A small sewer tractor has a gear train in each flank, and this part closes it and carries the outer ends of its shafts. From the middle shaft, three 12 mm shafts stand at 0 and ±90 mm, each in a 12 x 21 x 5 bearing with a 12 x 18 x 3 lip seal and a 12 x 1.5 O-ring; two 8 mm idler pins at ±45 mm stand 3.3 mm out of the joint face, and their 17 mm gear hubs 0.7 mm. The body's flat flank is 238 mm long and reaches from 32 mm below the shafts to 39 mm above them, with an O-ring round a pocket of five 24.2 mm radius circles on these centres. Over each shaft turns a wheel hub, hollowed to 43 mm across at 8 mm from the joint and 37 mm at 11 mm. A pin loads the part with 450 N. Outside are grit, sewage and 1 bar; inside is gas under slight pressure. We need 600 a year.

Bearings, seals and pins must all line up, so I mill them into one plate, seats first. Stainless 303 keeps the wet seal seats from wearing and corroding as aluminium would. The plate is 238 x 57 x 5 mm. That is too thin for a bearing and two seals, so three conical bosses rise to 10.5 mm and taper from 46 to 35 mm across, inside the hollow hubs.

From the back, each boss has a 21 mm bearing seat 5 mm deep and a 14.65 mm O-ring gland. From the front comes the 18 mm lip seal seat. A 0.6 mm web between them backs each seal against the pressure that it holds.

The idler pins enter blind 8.05 mm holes, so they need no seals. About 1.6 mm of full contact remains: 450 / (8 x 1.6) = 35 MPa, which is low. Shallow 20 mm recesses clear the gear hubs. Twelve countersunk M3 screws stand at the waists and ends of the pocket, outside the O-ring.

The part in CadQuery (millimetres):

```python
"""Side cover."""

from math import radians, tan
import cadquery as cq

SLIP = 0.05
LEAD_IN = 0.4
PITCH = 0.5  # ISO 261
BODY_Y = 119
SIDE_T = 5
SIDE_H = 57
SIDE_BOSS = 10.5
AXLE_PITCH = 90
AXLE_D = 12
AXLES, IDLERS = (-AXLE_PITCH, 0, AXLE_PITCH), (-AXLE_PITCH / 2, AXLE_PITCH / 2)
AXLE_SEAL = (AXLE_D, 18, 3)
AXLE_GLAND = 14.65
AXLE_GLAND_W = 1.9
IDLER_ROOM = 1
SCREW_D = 3
CLEAR = 3.4
HEAD = 2.24 * SCREW_D


def turned(places, profile):
    """A profile of (radius, z) points, revolved about z at each place."""
    solid = cq.Workplane("XZ").polyline(profile).close().revolve(360, (0, 0), (0, 1)).val()
    return cq.Workplane("XY").pushPoints(places).eachpoint(lambda loc: solid.moved(loc))


cover = (
    cq.Workplane("XY")
    .box(2 * BODY_Y, SIDE_H, SIDE_T, centered=(True, True, False))
    .edges("|Z")
    .fillet(3)
    .faces(">Z")
    .edges()
    .chamfer(1)
    .faces(">Z")
    .workplane(origin=(0, 0, SIDE_T))
    .rarray(AXLE_PITCH / 2, 2 * 23, 6, 2)
    .cskHole(CLEAR, HEAD, 90)
)

axles = [(y, 0) for y in AXLES]
bosses = turned(axles, [(0, SIDE_T), (23, SIDE_T), (23 - (SIDE_BOSS - SIDE_T), SIDE_BOSS), (0, SIDE_BOSS)])
cover = cover.union(bosses)

web = 5 + AXLE_GLAND_W  # the fill pressure holds the O-ring against this web, and the water holds the lip seal against it
seal_r, seal_z = AXLE_SEAL[1] / 2, SIDE_BOSS - AXLE_SEAL[2]
bores = turned(
    axles,
    [
        (0, 0),
        # 6801 seats and glands
        (21 / 2 + LEAD_IN, 0),
        (21 / 2, LEAD_IN),
        (21 / 2, 5),
        (AXLE_GLAND / 2 + LEAD_IN, 5),
        (AXLE_GLAND / 2, 5 + LEAD_IN),
        (AXLE_GLAND / 2, web),
        ((AXLE_D + 0.3) / 2, web),
        # lip seal seat
        ((AXLE_D + 0.3) / 2, seal_z),
        (seal_r, seal_z),
        (seal_r, SIDE_BOSS - LEAD_IN),
        (seal_r + LEAD_IN, SIDE_BOSS),
        (0, SIDE_BOSS),
    ],
)
cover = cover.cut(bores)

idler_r = (8 + SLIP) / 2
idler_seats = turned(
    [(y, 0) for y in IDLERS],
    [
        (0, 0),
        (20 / 2, 0),
        (20 / 2, IDLER_ROOM),
        (idler_r + LEAD_IN, IDLER_ROOM),
        (idler_r, IDLER_ROOM + LEAD_IN),
        (idler_r, 3.9),
        (0, 3.9),
    ],
)
cover = cover.cut(idler_seats)

# Countersunk M3x6 screws in the bosses: head, clearance, thread and tap drill
grip = 1.9
thread = 6 + 2 * PITCH
drill_d, drill = SCREW_D - PITCH, thread + 2 * PITCH
boss_screws = turned(
    [(y + 13.3, 0) for y in AXLES],
    [
        (0, SIDE_BOSS),
        (HEAD / 2, SIDE_BOSS),
        (CLEAR / 2, SIDE_BOSS - (HEAD - CLEAR) / 2),
        (CLEAR / 2, SIDE_BOSS - grip),
        (SCREW_D / 2, SIDE_BOSS - grip),
        (SCREW_D / 2, SIDE_BOSS - thread),
        (drill_d / 2, SIDE_BOSS - thread),
        (drill_d / 2, SIDE_BOSS - drill),
        (0, SIDE_BOSS - drill - drill_d / 2 / tan(radians(59))),
    ],
)
cover = cover.cut(boss_screws)

result = cover
```
